Two bolts lock each telescoping leg of a welding table, and 8,000 are needed a year. Measured from the leg's near outer face, the bolt passes 16.5 mm holes in the near walls and crosses the hollow inner tube to its far wall, whose inner face is at 72.5 mm; that 4 mm wall must be pressed flat against the outer tube's 3.5 mm wall, through 12.5 mm holes, by an M12 nut 9.5 mm high welded on at 80 mm. The clamp force must be about 20 kN, neither tube may be squeezed across its hollow, and the bolt is undone by hand from the near side whenever the height changes.

An ordinary bolt would pull its head against the near wall and squeeze the tubes. This one clamps with a shoulder instead. The 16 mm shank is 76 mm long, so when the shoulder meets the inner tube's far wall at 72.5 mm, the head still stands 3.5 mm clear.

Beyond the shoulder, a 27 mm tail passes 7.5 mm of wall and the 9.5 mm nut, with 10 mm to spare. A neck of 10.9 mm diameter, 3 mm long, lets the M12 thread be rolled without running into the shoulder.

At 50 N m the clamp force is 50 / (0.2 × 0.012) = 20.8 kN. That is 247 MPa on the thread's 84 mm², well under the 640 MPa yield of class 8.8.

The volume suits cold heading in 23MnB4: the tail is extruded, the 24 mm head and its 14 mm hexagon socket are upset, then the bolt is hardened and blackened.

The model, in CadQuery:

```python
"""Height bolt."""

import math

import cadquery as cq

WALL = 4
OUTER = 80
OUTER_WALL = 3.5  # stock tube; the bore has room for both tubes' tolerances, the coat and the seam, which lies on the heads' side
HEAD_GAP, TAIL_L, BOLT_BLEND = 3.5, 27, 0.5
NECK_D, NECK_L = 10.9, 3
SHANK_L = HEAD_GAP + OUTER - OUTER_WALL - WALL
HEIGHT_BOLT = (16, SHANK_L, 24, 16, 14)
SOCKET_DEPTH = 0.55  # of the head's height
TIP_CHAMFER = 0.6
M12 = 12


def height_bolt_outline():
    """(radius, z) from the top of the head down to the neck behind the M12 tail; z = 0 is the head's underside."""
    d, length, head_d, head_h, _ = HEIGHT_BOLT
    shank, head, neck, edge = d / 2, head_d / 2, NECK_D / 2, d / 10
    return [(0, head_h), (head - edge, head_h), (head, head_h - edge), (head, 0), (shank + BOLT_BLEND, 0), (shank, -BOLT_BLEND),
            (shank, -length), (neck + BOLT_BLEND, -length), (neck, -length - BOLT_BLEND)]


*_, head_h, key = HEIGHT_BOLT
thread_z, tip_z = -SHANK_L - NECK_L, -SHANK_L - TAIL_L
bolt = (
    cq.Workplane("XZ")
    .polyline([*height_bolt_outline(), (NECK_D / 2, thread_z), (M12 / 2, thread_z), (M12 / 2, tip_z), (0, tip_z)])
    .close()
    .revolve(360, (0, 0), (0, 1))
    .faces("<Z")
    .edges()
    .chamfer(TIP_CHAMFER)
)
socket = (
    cq.Workplane("XY", origin=(0, 0, head_h))
    .polygon(6, key / math.cos(math.pi / 6))
    .extrude(-SOCKET_DEPTH * head_h)
)

result = bolt.cut(socket)
```
